Background: the fitter pulls this rod to work a bench press. It slides through a cross hole in a turning hub, so the reach can be changed.

Requirements:
- Hub: 48 mm in diameter, with a 21 mm cross hole. An M10 stud jams the rod in it.
- Each end carries a cap that covers the last 16 mm of the rod and stops against the hub. An M8 screw holds it, reaching 12.5 mm into the rod.
- At full reach, with one cap against the hub, the other end of the rod must be 390 mm from the hub's axis.
- Worst pull: 822 N at that end, square to the rod, with no lasting bend.
- Handled daily with oily hands.
- 3,000 a year.

The length adds up from the hub: 24 mm to its surface, 16 mm inside the near cap and 390 mm of reach make 430 mm.

The rod is 13/16 inch bright bar, 20.64 mm, which slides in the 21 mm hole with 0.36 mm to spare, enough for the plating. The worst bending is where it enters the hub, about 368 mm from the hand: 822 N × 368 mm / 863 mm³ = 350 MPa. Plain mild steel would bend for good, so I use pre-hardened 42CrMo4 with a yield of 750 MPa.

Both ends are faced, chamfered by 1 mm and tapped M8 to 16 mm deep, with the drill running on another 3.75 mm so the tap doesn't bottom. The bar otherwise needs no turning. Chrome keeps it smooth to slide and protects it from handling.

CAD program (CadQuery, mm):

```python
"""Lever."""

import cadquery as cq

INCH = 25.4
CHAMFER = 1
LEVER_D = 13 / 16 * INCH
LEVER_L = 430
CAP_SCREW_D = 8
LEVER_TAP_L = 16
THREAD, TAP_DRILL = {8: 1.25, 10: 1.5}, {8: 6.8, 10: 8.5}


def tapped_hole(wp, d, depth):
    """A blind thread, drilled three pitches deeper than it is tapped."""
    return wp.cboreHole(TAP_DRILL[d], d, depth, depth + 3 * THREAD[d])


lever = (
    cq.Workplane("XY")
    .cylinder(LEVER_L, LEVER_D / 2)
    .edges("%CIRCLE")
    .chamfer(CHAMFER)
)
for end in (">Z", "<Z"):
    lever = tapped_hole(lever.faces(end).workplane(), CAP_SCREW_D, LEVER_TAP_L)

result = lever
```
